This part forms both feet of a toy robot on a wheeled base. It also holds the hinges of the legs and the front caster.

Datum: floor under the rear axle; x left, y rear, z up (mm).
- It stands on the chassis at z 8.5, with two 2.2 screws from below at (±11, -72.5). The chassis floor is 1.5 thick. It reaches forward to y -76.5 within x ±25.5, and to y -71 outside x ±29.2; between these it is open ahead of y -66.2, for the ankles' side walls. The battery bay's front wall is at y -66.1, out to x ±29.3 and up to z 23.6.
- The legs turn on 2 mm steel pins, knurled where they are pressed in, along x at y -65, z 48.2. Their bosses end at x ±23.2; each pin reaches from x 19.5 to 33.5.
- The caster swivels about z at y -99.5 on a shoulder screw, 2.4 across and 5 long, with a 4.8 head. The fork bears upward at z 11 and sweeps a radius of 11 below that.
- When the robot folds, its front comes to rest above the caster at z 17.2. Ahead of y -85 nothing may stand higher.
- Silver caps sit on the toes, with 2 mm pegs at (±21.5, -87) and (±21.5, -96).
- A push of 20 N on the robot, shared by the two pins. 200,000 a year.

Hinges, caster and feet have to keep their places to each other, so one ABS moulding carries them all. It is drawn upward. Side cores form the pin holes, and slides from the front shape the space under the post heads.

The ankles are a hollow box with 1.5 mm walls, open below and behind, and the feet are hollow shells. Each leg post has a bar in front and cheeks behind it. Below z 44 it stays outside x 27.5 and steps round the battery bay; above that its head reaches inward to the leg. The head is hollow and grips the pressed pin in two cheeks, so the pin can't tilt in a single thin wall.

The caster's boss is 8.8 mm across. It is 4.8 mm high between fork and screw head, so the 5 mm shoulder leaves the swivel free. Its rim rises round the head to z 17.2 and carries the folded front.

CAD program (build123d, mm):

```python
"""Foot block. Two feet, the ribbed ankles, the caster's bracket and the posts that the leg panel turns in."""

import math
from build123d import *

WALL = 1.5
DRAFT = 1.0
RIB_DRAFT = 0.6
BOSS = 4.4
PILOT = 1.7
PILOT_DEPTH = 6.0
PIN_PRESS = 1.98
PEG_HOLE = 2.1
LEG_FOOT = (-65.0, 48.2)
POST_X = (23.5, 33.5)
CASTER_Y = -99.5
FOOT_SOLE, ANKLE_HALF, ANKLE_TOP = 4.0, 28.5, 33.5
POST_WINDOW = [(22.5, 33.2), (29.7, 33.2), (29.7, 44.5), (22.5, 44.5)]  # under the head of each post
CASTER_BOSS_Z = (11.0, 15.8, 17.2)  # underside, seat of the screw's head, and the rim that the robot's folded front lies on
KINGPIN = 2.4
FLOOR = (7.0, 8.5)
CELL_PITCH = 15.0
BAY_Y = -42.0
FOOT_SCREW = (11.0, -72.5)
TOE_PEGS = [(21.5, -87.0), (21.5, -96.0)]


def polar(centre, r, angle):
    return centre[0] + r * math.cos(math.radians(angle)), centre[1] + r * math.sin(math.radians(angle))


def bearing(a, b):
    return math.degrees(math.atan2(b[1] - a[1], b[0] - a[0]))


def spot(axis, corner, at):
    u, v = corner[:2]
    return Vector({"x": (at, u, v), "y": (u, at, v), "z": (u, v, at)}[axis])


def box(u0, u1, v0, v1, r=0):
    return [(u0, v0, r), (u1, v0, r), (u1, v1, r), (u0, v1, r)]


def whole(half):
    """A symmetric outline from its right half."""
    return half + [(-c[0], *c[1:]) for c in reversed(half) if c[0]]


def inset(outline, by):
    """The outline with each side moved inward."""
    ring = list(zip(outline[-1:] + outline[:-1], outline, outline[1:] + outline[:1]))
    hand = math.copysign(1, sum(b[0] * c[1] - c[0] * b[1] for _, b, c in ring))
    moved = []
    for a, b, c in ring:
        bend = (bearing(b, c) - bearing(a, b) + 180) % 360 - 180
        corner = polar(b, by / math.cos(math.radians(bend / 2)), bearing(a, b) + bend / 2 + 90 * hand)
        moved.append((*corner, max(b[2] - by * math.copysign(1, bend * hand), 0.2)) if len(b) > 2 and b[2] else corner)
    return moved


def sketch(axis, outline, at):
    """The face of an outline, with its corners rounded."""
    corners, edges = [], []
    for a, b, c in zip(outline[-1:] + outline[:-1], outline, outline[1:] + outline[:1]):
        r, bend = b[2] if len(b) > 2 else 0, (bearing(b, c) - bearing(a, b) + 180) % 360 - 180
        reach = r * math.tan(math.radians(abs(bend) / 2))
        crown = polar(b, math.hypot(r, reach) - r, bearing(a, b) + bend / 2 + math.copysign(90, bend))
        corners.append([spot(axis, p, at) for p in (polar(b, reach, bearing(b, a)), crown, polar(b, reach, bearing(b, c)))])
    for corner, following in zip(corners, corners[1:] + corners[:1]):
        if (corner[0] - corner[2]).length > 1e-6:
            edges.append(Edge.make_three_point_arc(*corner))
        if (corner[2] - following[0]).length > 1e-6:
            edges.append(Edge.make_line(corner[2], following[0]))
    return Face(Wire(edges))


def prism(axis, outline, start, end, draft=0.0):
    """An outline extruded from start to end; with draft it narrows on the way."""
    way = spot(axis, (0, 0), end - start)
    solid = extrude(sketch(axis, outline, start), way.length, dir=way.normalized(), mode=Mode.PRIVATE).solid()
    if not draft:
        return solid
    walls = [f for f in solid.faces() if abs(f.normal_at().dot(way.normalized())) < 0.01]
    return solid.draft(walls, Plane(spot(axis, (0, 0), start), z_dir=way), draft)


def rod(axis, centre, d, start, end, draft=0.0):
    """A round of diameter d at start; with draft it narrows toward end."""
    base, long = Plane(spot(axis, centre, start), z_dir=spot(axis, (0, 0), end - start)), abs(end - start)
    return Solid.make_cone(d / 2, d / 2 - long * math.tan(math.radians(draft)), long, base) if draft else Solid.make_cylinder(d / 2, long, base)


def revolved(axis, centre, profile):
    """A profile of corners (radius, place along the axis), turned about the axis through centre."""
    face = Face(Wire.make_polygon([spot(axis, (centre[0] + r, centre[1]), at) for r, at in profile]))
    return Solid.revolve(face, 360, Axis(spot(axis, centre, 0), spot(axis, (0, 0), 1)))


def pilot(axis, centre, mouth, end, d=PILOT):
    """A hole for a tapping screw: straight where the thread bites, with draft beyond."""
    bite = mouth + math.copysign(min(PILOT_DEPTH, abs(end - mouth) - 0.5), end - mouth)
    return revolved(axis, centre, [(0, mouth), (d / 2, mouth), (d / 2, bite), (d / 2 - abs(end - bite) * math.tan(math.radians(DRAFT)), end), (0, end)])


def paired(solids, pair):
    return [*solids, *(s.mirror(Plane.YZ) for s in solids)] if pair else list(solids)


def join(*solids, pair=False):
    """Adds to the part that is being built; pair: on both sides."""
    add(paired(solids, pair))


def remove(*solids, pair=False):
    add(paired(solids, pair), mode=Mode.SUBTRACT)


def finished(part):
    (solid,) = part.part.solids()
    return solid


def instep(y):
    """The height of a foot's top, which the toe cap lies on."""
    return 11.5 + (y + 82) / 7


back, floor, (inner, outer) = BAY_Y - 1.5 * CELL_PITCH - WALL - 0.4, FLOOR[1] + 0.1, POST_X
steps = [(-73.6, 29.3), (-73.7, 28), (-76.1, 27.9), (-76.2, 26.6), (-78.6, 26.5), (-78.7, 25.2)]
ankle = [(back, 0), (back - 0.4, ANKLE_TOP - 0.2), (-71.3, ANKLE_TOP), (-71.6, 29.4), *steps, (-79.6, 25.1), (-81.5, 13), (-82, 0)]
ankle_room = [(back + 1, 0), (back + 1, ANKLE_TOP - 1.6), (-69.8, ANKLE_TOP - 1.6), (-70.1, 28), (-78.1, 23.8), (-80, 12.8), (-80.5, 0)]
foot = [(14.5, -79), (ANKLE_HALF - 0.3, -79), (ANKLE_HALF - 0.3, -97), (26, -104.5), (24, -106), (19.5, -106), (17, -102), (14.5, -90)]
under_instep = lambda drop: prism("x", [(-110, 0), (-70, 0), (-70, instep(-70) - drop), (-110, instep(-110) - drop)], 0, 40)
ribs = [(-84.5, 16), (-84.1, 19), (-83.2, 22), (-81.7, 24.8), (-79.5, 27.5), (-76.6, 29.8), (-73, 31.6)]
arc = [c for y, z in ribs for c in ((y, z), (y + 0.35, z + 0.05))] + [(-71, 32), (-71, 28.7), (-78.9, 24.4), (-80.3, 16)]
pocket = lambda grow: revolved("z", (21.3, -84.6), [(0, 14.5 - grow), (5 + grow, 14.5 - grow), (6 + grow, 17), (6.3 + grow, 24.6), (0, 24.6)])
post = [(outer + 1, floor), (outer + 1, 47), (outer - 1.2, 52.3, 4), (outer - 4.4, 54.5, 4), (inner - 1, 54.5), (inner - 1, 44), (ANKLE_HALF - 1, 44), (ANKLE_HALF - 1, floor)]
with BuildPart() as part:
    join(prism("z", box(-ANKLE_HALF, ANKLE_HALF, -90, -60), FOOT_SOLE, 40, RIB_DRAFT) & prism("x", ankle, -40, 40))
    join(prism("z", foot, FOOT_SOLE, 15, 3) & under_instep(0), pair=True)
    remove(prism("z", box(WALL - ANKLE_HALF, ANKLE_HALF - WALL, -90, -60), FOOT_SOLE - 1, 40, RIB_DRAFT) & prism("x", ankle_room, -40, 40))
    remove(prism("z", inset([(x, y + 4 * (y > -80)) for x, y in foot], WALL), FOOT_SOLE - 0.1, 15, 3) & under_instep(WALL), pair=True)
    remove(prism("y", whole([(14.4, 0), (12.5, 13.5)]), -90, -78.5))
    # Caster bracket
    join(prism("z", whole([(3.5, CASTER_Y), (5.5, -89), (12.5, -80.3)]), 13.5, 16), rod("z", (0, CASTER_Y), 8.8, 13.5, CASTER_BOSS_Z[2], 2), rod("z", (0, CASTER_Y), 8.8, 13.5, CASTER_BOSS_Z[0], 2))
    remove(rod("z", (0, CASTER_Y), KINGPIN + 0.15, 10, 18), rod("z", (0, CASTER_Y), 5.6, CASTER_BOSS_Z[1], 18))
    # Arcs, the steps between them, studs, chevrons, and the round pockets over the feet
    join(prism("z", box(7.6, 10.2, -90, -60), 15, 35, DRAFT) & prism("x", arc, 0, 20), pair=True)
    join(prism("x", [(-82.6, 15.5), (-82.5, 18), (-81.8, 18.2), (-81.7, 20.4), (-81, 20.6), (-80.9, 22.8), (-79.2, 23), (-80.4, 15.5)], -8.2, 8.2))
    join(*(rod("z", (x, y), 1.3, 33, 34) for x in (14, 19.5) for y in (-70.3, -68.2)), prism("z", box(14.5, 26.5, -72.1, -71), 29, 32.7, DRAFT), pair=True)
    remove(prism("y", [(17.8, 33), (20.5, 29.9), (23.2, 33)], -71.6, -73), pair=True)
    join(prism("y", whole([(7.8, 29), (7.8, 30.5), (3.4, 30.5), (2.2, 32)]), -71, -72.2))
    join(pocket(1.3) & prism("z", box(12, ANKLE_HALF - 0.8, -80.6, -70), 10, 30) & prism("x", [(y - 0.7, z) for y, z in ankle_room], 0, 40), pair=True)
    remove(pocket(0) + rod("z", (21.3, -84.6), 12.6, 24.6, 27, -DRAFT), pair=True)
    # Posts: a bar in front, two cheeks behind it
    join(prism("z", box(inner - 0.4, outer + 0.5, -70.8, -60.6), floor, 56, RIB_DRAFT) & prism("y", post, -80, -50), pair=True)
    remove(prism("z", box(inner + 1.3, outer - 1.2, back - 0.9, -55), FOOT_SOLE - 1, 52.2, RIB_DRAFT) & prism("y", [(20, 0), (40, 0), (40, 45), (33, 46), (29.5, 53), (20, 53)], -80, -50)
           & (prism("z", box(20, 40, -70, -62.3), 44, 53, DRAFT) + prism("z", box(20, 40, -70, -50), 0, 44)), pair=True)
    remove(prism("y", POST_WINDOW, -60, -72.5, -DRAFT), pair=True)
    remove(rod("x", LEG_FOOT, PIN_PRESS, 20, 40), pair=True)
    join(rod("z", FOOT_SCREW, BOSS, FLOOR[1], 27.9, -RIB_DRAFT), pair=True)
    remove(pilot("z", FOOT_SCREW, FLOOR[1], 25.5), *(rod("z", c, PEG_HOLE, 5, 14) for c in TOE_PEGS), pair=True)

result = finished(part)
```
